Part: roller for a tapered wheel bearing, 19 per bearing, 1.9 million a year.

It rolls between two hardened cones with a common apex, an inner raceway at 9.5 degrees and a cup at 12.5 degrees. Measure along the roller's axis from that apex. The large end lies at 207.5 mm, where the gap between the cones takes a 10.8 mm diameter. The small rib's face is at 185.2 mm and must not be touched in running. The inner raceway is usable from 186.3 to 206.7 mm; grooves lie beyond.

The large end slides on a rib at about 0.7 m/s. That rib's face is tilted 1.25 degrees from square to the roller's axis and should be touched 3.7 mm from the axis.

The worst load is 40 kN across the roller, with 2.1 kN endwise on the rib. Grease, -40 to 120 °C. All rollers in a bearing must share the load evenly.

Nearly two million a year points to cold heading from wire. The steel is 100Cr6, hardened through for the 40 kN line load, then ground on the flank and large end and honed.

The common apex sets the taper: 10.8 mm falls to 9.66 mm over a length of 22 mm, which leaves 0.3 mm to the small rib. Corners of 0.8 mm end the flank where the raceway ends.

A straight flank would press hardest at its ends. I keep the middle 13 mm straight and crown the last 4.5 mm at each end to a 200 mm radius, a drop of 0.03 mm at the corner.

To touch a face tilted 1.25 degrees at 3.7 mm from the axis, the large end must be a sphere of 3.7 / sin 1.25° = 170 mm radius. The heading punch leaves a recess 6 mm across and 0.5 mm deep, with a small dimple in its floor. Only the band around it needs grinding, and the rib contact falls on that band.

CAD program (FreeCAD, mm):

```python
"""Roller."""

import FreeCAD as App
import Part
from FreeCAD import Vector
from math import radians, sin, sqrt

PITCH_D = 79.2
LEAN = 11  # roller axis to bearing axis; suits the standard cup's half-angle of 12.5
ROLLER_D, ROLLER_L, ROLLER_CORNER = 10.8, 22, 0.8
CROWN_L, CROWN_RADIUS = 4.5, 200  # the flank drops 0.03 toward each corner, which unloads the edges
END_RADIUS = 170  # sphere of the large end
RECESS_D, RECESS_DEPTH = 6, 0.5
DIMPLE_D, DIMPLE_DEPTH = 2.2, 0.2
APEX = PITCH_D / 2 / sin(radians(LEAN))
SMALL_END_D = ROLLER_D * (APEX - ROLLER_L) / APEX


def sag(d):
    """Drop of a roller's end sphere at diameter d."""
    return END_RADIUS - sqrt(END_RADIUS**2 - d**2 / 4)


def flank(z):
    """Point on a roller's crowned flank, z from its small end."""
    crowned = max(CROWN_L - z, z + CROWN_L - ROLLER_L, 0)
    r = (SMALL_END_D + (ROLLER_D - SMALL_END_D) * z / ROLLER_L) / 2 - crowned**2 / (2 * CROWN_RADIUS)
    return Vector(r, 0, z)


def arc_centre(start, end, radius):
    """Centre of the clockwise arc from start to end."""
    chord = end - start
    inward = Vector(chord.z, 0, -chord.x).normalize()
    return (start + end) * 0.5 + inward * sqrt(radius**2 - chord.Length**2 / 4)


def arc(centre, radius, start, end):
    """Edge along the shorter arc from start to end."""
    middle = centre + (start + end - centre * 2).normalize() * radius
    return Part.Arc(start, middle, end).toShape()


def tangent_point(corner, centre):
    """Point where the rounding about corner runs into the larger arc about centre."""
    return corner + (corner - centre).normalize() * ROLLER_CORNER


RECESS_Z = ROLLER_L - RECESS_DEPTH
RECESS = [Vector(RECESS_D / 2, 0, ROLLER_L - sag(RECESS_D)), Vector((RECESS_D - RECESS_DEPTH) / 2, 0, RECESS_Z),
          Vector(DIMPLE_D / 2, 0, RECESS_Z), Vector((DIMPLE_D - DIMPLE_DEPTH) / 2, 0, RECESS_Z - DIMPLE_DEPTH),
          Vector(0, 0, RECESS_Z - DIMPLE_DEPTH)]

small_edge, low, high, large_edge = map(flank, (0, CROWN_L, ROLLER_L - CROWN_L, ROLLER_L - sag(ROLLER_D)))
end_centre = arc_centre(RECESS[0], large_edge, END_RADIUS)
high_centre = arc_centre(large_edge, high, CROWN_RADIUS)
low_centre = arc_centre(low, small_edge, CROWN_RADIUS)

# The corner roundings are centred ROLLER_CORNER inside both of their neighbours
end_reach, crown_reach = END_RADIUS - ROLLER_CORNER, CROWN_RADIUS - ROLLER_CORNER
small_corner = Vector(low_centre.x + sqrt(crown_reach**2 - (ROLLER_CORNER - low_centre.z)**2), 0, ROLLER_CORNER)
span = (high_centre - end_centre).Length
axis = (high_centre - end_centre).normalize()
along = (end_reach**2 - crown_reach**2 + span**2) / (2 * span)
large_corner = end_centre + axis * along + Vector(axis.z, 0, -axis.x) * sqrt(end_reach**2 - along**2)

small_face_rim = Vector(small_corner.x, 0, 0)
small_flank_rim = tangent_point(small_corner, low_centre)
large_face_rim = tangent_point(large_corner, end_centre)
large_flank_rim = tangent_point(large_corner, high_centre)

outline = Part.Wire([
    *Part.makePolygon([small_face_rim, Vector(0, 0, 0), *RECESS[::-1]]).Edges,
    arc(end_centre, END_RADIUS, RECESS[0], large_face_rim),
    arc(large_corner, ROLLER_CORNER, large_face_rim, large_flank_rim),
    arc(high_centre, CROWN_RADIUS, large_flank_rim, high),
    Part.LineSegment(high, low).toShape(),
    arc(low_centre, CROWN_RADIUS, low, small_flank_rim),
    arc(small_corner, ROLLER_CORNER, small_flank_rim, small_face_rim),
])
section = Part.Face(outline)
roller = section.revolve(Vector(0, 0, 0), Vector(0, 0, 1), 360)

result = roller
Part.show(result)
```
